The hood over a lifter's batteries and pumps has a sloping chamfer along its left edge, as seen from the front, and this strip is that chamfer. The top sheet's edge is 257 mm from the centreline. From the front end it rises at 23 degrees for 610 mm, then runs level to 1,165 mm, with a radius of 1,500 mm joining the two. The side skirt's upper edge follows the same line, 45 mm further out and 45 mm lower. The strip must meet both edges closely enough for ground-flush welds. It carries no load beyond knocks and a leaning hand, and is out in the rain. We build 150 hoods a year, with no press tools.

The strip has to follow a curved edge while lying at 45 degrees, and I want it to bend one way only, so that plain rolls can form it. That works if every line across the strip stays parallel, falling outward at 45 degrees. Seen square to the strip, the 23 degree rise then becomes atan(tan 23 / 1.414) = 16.7 degrees, and the bend needs a radius of 2,040 mm instead of the top's 1,500. The blank is laser-cut from 2 mm DC01, which rolls and welds easily. It would rust in the rain, so the hood is painted once its welds are ground. Along those lines it is 63.5 mm wide, from 45 mm out and 45 mm down, less 0.05 mm at each edge for the weld. At the underside, the front end stops 0.8 mm behind the hood's front end. The cut edge is square to the sheet, so it leans forward on the slope and leaves 0.2 mm at the outer face.

The part in CadQuery (millimetres):

```python
"""Left hood bevel, in its place on the machine: x = 0 is the centreline and the left is -x; y runs rearward, with the hood's front end at y = 275; z is up from the ground."""

import math
import cadquery as cq

FRONT_Y = 275
REAR_Y = 1440
SKIN = 2
HOOD_X = 257
HOOD_BEVEL = 45
HOOD_FRONT_Z, HOOD_TOP, HOOD_SLOPE, HOOD_R = 474, 733, 23, 1500
HOOD_KNEE_Y = FRONT_Y + (HOOD_TOP - HOOD_FRONT_Z) / math.tan(math.radians(HOOD_SLOPE))

# seen along the bevel's fall: local x runs rearward, local y points up and outward
square = cq.Plane(origin=(-HOOD_X, 0, HOOD_TOP), xDir=(0, 1, 0), normal=(1, 0, 1))
tangent = HOOD_R * math.tan(math.radians(HOOD_SLOPE) / 2) - 6
rise = math.tan(math.radians(HOOD_SLOPE)) / math.sqrt(2)
turn = math.atan(rise)
radius = round(tangent / math.tan(turn / 2), -1)
reach = radius * math.tan(turn / 2)

between = cq.Workplane(origin=(-HOOD_X - HOOD_BEVEL + 0.05, FRONT_Y + 0.8, 0)).box(
    HOOD_BEVEL - 0.1, REAR_Y - FRONT_Y - 0.8, 1000, centered=False
)

# the body under the bevel, whose upper faces carry the skin
body = (
    cq.Workplane(square)
    .moveTo(0, -HOOD_KNEE_Y * rise)
    .lineTo(HOOD_KNEE_Y - reach * math.cos(turn), -reach * math.sin(turn))
    .tangentArcPoint((HOOD_KNEE_Y + reach, 0), relative=False)
    .lineTo(REAR_Y + 50, 0)
    .lineTo(REAR_Y + 50, -400)
    .lineTo(0, -400)
    .close()
    .extrude(400, both=True)
    .intersect(between)
)
faces = body.faces().filter(lambda f: f.normalAt().z > 0.1).vals()
skin = [cq.Solid.makeSolid(face.thicken(SKIN).Shells()[0]) for face in faces]

result = cq.Workplane().newObject(skin).combine()
```
